This shaft drives the carriage of a recliner actuator. Measure forward from the front face of a 1 mm shim, 10.1 mm in the bore and 16 mm across, that rests on the shaft ahead of the thrust bearing.

Behind the datum come the shim, a 6200 bearing (bore 10, width 9), and a 1.2 mm washer under an M5 × 12 screw that clamps them. Ahead of it sits an acetal worm wheel, 28.3 mm long, with a 13 mm bore that a bevel opens to 13.8 mm at the front. It brings 3 N m, is pushed along the shaft with up to 60 N, and must neither turn nor creep forward. Between 34 and 37 mm the shaft passes a 16 mm hole.

The nut is Tr 14 × 16 (P4), right hand, 30 mm long. Its middle travels from 127 to 445 mm, or as far as 69 and 459 if a limit switch fails. A bracket stands at 491 mm. Thrust is 800 N both ways, speed up to 205 rpm, greased. Yearly need: 100,000.

I start from bright C45 bar of 14 mm, the thread's outside diameter, so most of the length needs only its four starts cut. The thread reaches 479 mm ahead of the datum. It still fills the nut after an overrun and stays 12 mm off the bracket.

Behind the thread, a 10 mm relief of 9.3 mm diameter gives the tool its run-out below the 9.5 mm root. It is the weakest section: 16 × 3,000 / (π × 9.3³) = 19 MPa in torsion.

A 2 mm collar, left at bar size, stops the wheel from creeping forward. Outside the bore's bevel it meets the wheel on a ring only 0.1 mm wide, or 4.4 mm²: 60 / 4.4 = 14 MPa, which acetal bears. The wheel's seat is knurled to 13.08 mm to grip the 13 mm bore.

The journal is ground to 10.005 mm for a firm fit in the bearing. It is 9.8 mm long, 0.2 less than shim and bearing together, so the washer clamps the bearing and not the shaft. As drawn, its corner at the shoulder lacks an undercut: the grinding wheel leaves a radius of some 0.2 mm there, the shim's bore clears the journal by only 0.05 mm a side, and the shim would ride up on it. Before the part is made, an undercut 0.8 mm wide and 9.6 mm in diameter must be added at the shoulder, where the shim covers it. The M5 thread is 13 mm deep. Blackening finishes the part.

The part in CadQuery (millimetres):

```python
"""Lead screw. Along Z from the free tip; the brief's datum, the shim's front face, is at Z = 478.9.

Places named _X count backward from a point 48.4 mm ahead of that datum.
"""

from math import radians, tan
import cadquery as cq

SCREW_D, SCREW_ROOT, PITCH, STARTS, FLANK = 14, 9.5, 4, 4, 15
LEAD = PITCH * STARTS
SCREW_FLANK_D = SCREW_D - PITCH / 2
SCREW_TIP_X = -430.5
THREAD_END_X, COLLAR_X, SEAT_X = 8, 18, 20
RELIEF_D = 9.3
SEAT_D = 13.08
BEARING_X = 49.4
SHIM_T = 1
JOURNAL_X, JOURNAL_D, JOURNAL_L = BEARING_X - SHIM_T, 10.005, 9.8  # ground to k5
END_SCREW_D = 5
END_PITCH = 0.8
END_TAP = 13
END_DRILL = 16


def turned(*corners):
    """A solid of revolution from (radius, place along the axis) corners."""
    return cq.Workplane("XZ").polyline(corners).close().revolve(360, (0, 0, 0), (0, 1, 0))


def groove_width(d, flank_d, width, flank):
    """The width at diameter d of a thread groove that is so wide at its flank diameter."""
    return width + (d - flank_d) * tan(radians(flank))


def groove_turn(d0, w0, d1, w1, lead):
    """One right-hand turn of a thread groove about Z, from +X at z = 0."""
    path = cq.Wire.makeHelix(lead, lead, d0 / 2)
    return (
        cq.Workplane("XZ")
        .polyline([(d0 / 2, -w0 / 2), (d1 / 2, -w1 / 2), (d1 / 2, w1 / 2), (d0 / 2, w0 / 2)])
        .close()
        .sweep(path, isFrenet=True)
    )


def on_screw(x):
    """The distance of a place from the screw's free tip."""
    return x - SCREW_TIP_X


thread, collar, seat, journal = (on_screw(x) for x in (THREAD_END_X, COLLAR_X, SEAT_X, JOURNAL_X))
end, r, run = journal + JOURNAL_L, SCREW_D / 2, (SCREW_D - RELIEF_D) / 2
groove = groove_turn(*[v for d in (SCREW_ROOT, SCREW_D + 0.4) for v in (d, groove_width(d, SCREW_FLANK_D, PITCH / 2, FLANK))], LEAD)

# the turns of one start joined end to end, then one such groove for each start
turns = [groove.val().moved(cq.Location((0, 0, k * PITCH))) for k in range(-STARTS, int(thread / PITCH) + 1, STARTS)]
start = turns[0].fuse(*turns[1:])
grooves = cq.Compound.makeCompound([start.moved(cq.Location((0, 0, k * PITCH))) for k in range(STARTS)])

screw = turned((0, 0), (r - run, 0), (r, run), (r, thread), (0, thread)).cut(grooves)

# the seat's knurl is drawn plain
screw = screw.union(
    turned((0, thread), (RELIEF_D / 2, thread), (RELIEF_D / 2, collar), (r, collar), (r, seat), (SEAT_D / 2, seat), (SEAT_D / 2, journal - 0.3),
           (SEAT_D / 2 - 0.3, journal), (JOURNAL_D / 2, journal), (JOURNAL_D / 2, end - 0.5), (JOURNAL_D / 2 - 0.5, end), (0, end))
)

# tapped for the end screw
drill = (END_SCREW_D - END_PITCH) / 2
screw = screw.cut(
    turned((0, end), (0, end - END_DRILL - drill / tan(radians(59))), (drill, end - END_DRILL), (drill, end - END_TAP),
           (END_SCREW_D / 2, end - END_TAP), (END_SCREW_D / 2, end))
)

result = screw
```
